An orbiting plate in a wet incubator chamber rides on three crank pins, each through a ball bearing. This part joins one bearing to the plate. Heights are from the bearing's lower face, on the pin's axis.

- Bearing: 6202 2RS C4 (sealed, with extra play), 15 × 35 × 11 mm, stainless.
- Plate: top face at 6.5, underside at -1.4, with a 45.6 mm hole and three M5 threads on a 57 mm circle.
- Pins and holes never match exactly. The part must be able to shift 0.7 mm any way before it is fixed.
- The pin's end carries a 20 mm washer and a bolt, fitted from above.
- Room: from -6, above the crank's web, to 21, below the flask platform's screws.
- Load: 250 N sideways, its direction turning at 500 rpm, 240 N steady at 80 °C, and 95 N of weight.
- Make 1,800 a year.

The side load runs round the outer ring, which would creep in a loose seat. The seat is therefore 34.96 mm, 0.04 under the ring. At 80 °C aluminium outgrows the stainless ring by 35 × 13.4e-6 × 60 = 0.028 mm, so it still grips, by 0.012 mm. But a ring may be 0.011 mm under size and a P7 seat may reach 34.983 mm: that pair is 0.022 mm loose at 80 °C. So the ring must be bonded in with retaining compound, cured at 80 °C, which fills the gap; cooling then only tightens the seat.

I turn the part from 6061-T6, with neck, seat and groove in one chucking. The bearing goes in from below against a 2 mm lip, which rests the platform's weight on the ring. A circlip in a 37 mm groove keeps the bearing from dropping out. The lip's 28 mm opening lets washer and bolt through.

The 44 mm neck has 0.8 mm of play in the plate, and the 6.5 mm holes give M5 screws 0.75. So the cup finds its own centre on the pin, and friction then holds it: 490 / (3 × 0.15) = 1.1 kN per screw.

The 80 mm flange covers the plate's hole. Its top runs flat at 13 out to its edge, where drips can run off. A 2 mm rim there would turn them into the lip's opening, to stand up to 4 mm deep on the bearing's upper seal. Drips could still creep in from a flat top, so a 6.5 mm high collar, 28 mm inside and 34 mm outside, stands round the opening. Drips also fall straight into the opening, through the platform's tapped holes, and the collar alone would hold them up to 19.5 - 11 = 8.5 mm deep. So a plastic cap, 1 mm thick and good for 80 °C, is pushed onto the collar once the bolt is in. It rests at 19.5, clear of the bolt's head at 19, and its top at 20.5 keeps within the room. The cap is a separate piece, and the model below is the cup alone.

The part in build123d (millimetres):

```python
"""Cup."""

from build123d import *

PIN_BEARING = (15, 35, 11, 21.4)
CUP_FIT = 0.04  # P7, shrunk in warm with retaining compound, cured at 80 C to hold there; the C4 play allows for it
CIRCLIP = (37, 1.6, 1.5)  # DIN 472 35: groove, its width, the ring's thickness
CUP_D = 44
CUP_FLANGE = 80
CUP_LIP = (28, 2)
CUP_PCD = 57
CUP_COLLAR = (34, 6.5)  # outside and height: keeps drips off the bearing, and takes a push-on cap
CUP_HOLE = 6.5
CUP_H, CUP_NECK, CUP_SKIRT = PIN_BEARING[2] + CUP_LIP[1], 6.5, CIRCLIP[1] + 3
CUP_HOLES = [Rot(0, 0, a) * Pos(CUP_PCD / 2, 0, CUP_H) for a in (90, 210, 330)]


def holes(places, d, reach=10):
    """In the piece that is being built: a round hole at each place."""
    with Locations(*places):
        Cylinder(d / 2, 2 * reach, mode=Mode.SUBTRACT)


def turned(*profile):
    """A round body through the points (diameter, z)."""
    with BuildPart() as body:
        with BuildSketch(Plane.XZ):
            Polygon(*[(d / 2, z) for d, z in profile], align=None)
        revolve(axis=Axis.Z)
    return body.part


seat, top, (groove, slot, _) = PIN_BEARING[1] - CUP_FIT, CUP_H + CUP_COLLAR[1], CIRCLIP
with BuildPart() as cup:
    add(turned((seat + 1, -CUP_SKIRT), (CUP_D, -CUP_SKIRT), (CUP_D, CUP_NECK), (CUP_FLANGE, CUP_NECK), (CUP_FLANGE, CUP_H - 0.5), (CUP_FLANGE - 1, CUP_H),
               (CUP_COLLAR[0], CUP_H), (CUP_COLLAR[0], top - 0.5), (CUP_COLLAR[0] - 1, top), (CUP_LIP[0], top), (CUP_LIP[0], PIN_BEARING[2]), (seat, PIN_BEARING[2]),
               (seat, 0), (groove, 0), (groove, -slot), (seat, -slot), (seat, 0.5 - CUP_SKIRT)))  # skirt and circlip groove
    holes(CUP_HOLES, CUP_HOLE)

result = cup.part
```
